Two upright aluminium sheets, each 2 mm thick, form the tail of a small robot and carry its moving head. Where this part sits their inner faces are parallel and 44 mm apart, and each sheet has a 3.4 mm hole on the common axis. The part has to hold that distance and tie the sheets together, so that a sideways knock on the head, some 15 N, is shared by both.

The head's leads run past it, so it should stay within 10 mm in diameter. It is seen from outside, and must come apart again for service. We need 120 a year.

A round bar with a screw in each end does both jobs: its end faces set the distance, and the screws pull the sheets against them. I turn it from aluminium 6061-T6, 44 mm long with square ends, and coat it black.

The diameter is 8 mm. That leaves 2.5 mm of wall round an M3 thread and a seat wider than the 3.4 mm hole in the sheet, and it keeps inside the 10 mm allowed.

Each end is threaded 9 mm deep and drilled to 11 mm, so that the tap has room to run out. An M3 x 8 screw passes the 2 mm sheet and grips 6 mm, twice its diameter, without touching bottom. The middle 22 mm stays solid. Small 0.3 mm chamfers take the burr off both rims, so the ends seat flat.

The part in CadQuery (millimetres):

```python
"""Tail spacer."""

import cadquery as cq

SHEET = 2
TAP_DRILL, TAP_RUN_OUT = {2: 1.6, 2.5: 2.05, 3: 2.5, 4: 3.3}, 2
TAIL_Y = 24
TAIL_SPACER_D = 8
TAIL_THREAD_L = 9


def tapped_rod(diameter, length, thread, depth):
    return (
        cq.Workplane("XY")
        .circle(diameter / 2)
        .extrude(length)
        .faces("<Z or >Z")
        .edges()
        .chamfer(0.3)
        .faces(">Z")
        .workplane(origin=(0, 0, length))
        .cboreHole(TAP_DRILL[thread], thread, depth, depth + TAP_RUN_OUT)
        .faces("<Z")
        .workplane(origin=(0, 0, 0))
        .cboreHole(TAP_DRILL[thread], thread, depth, depth + TAP_RUN_OUT)
    )


length = 2 * (TAIL_Y - SHEET)

result = tapped_rod(TAIL_SPACER_D, length, 3, TAIL_THREAD_L)
```
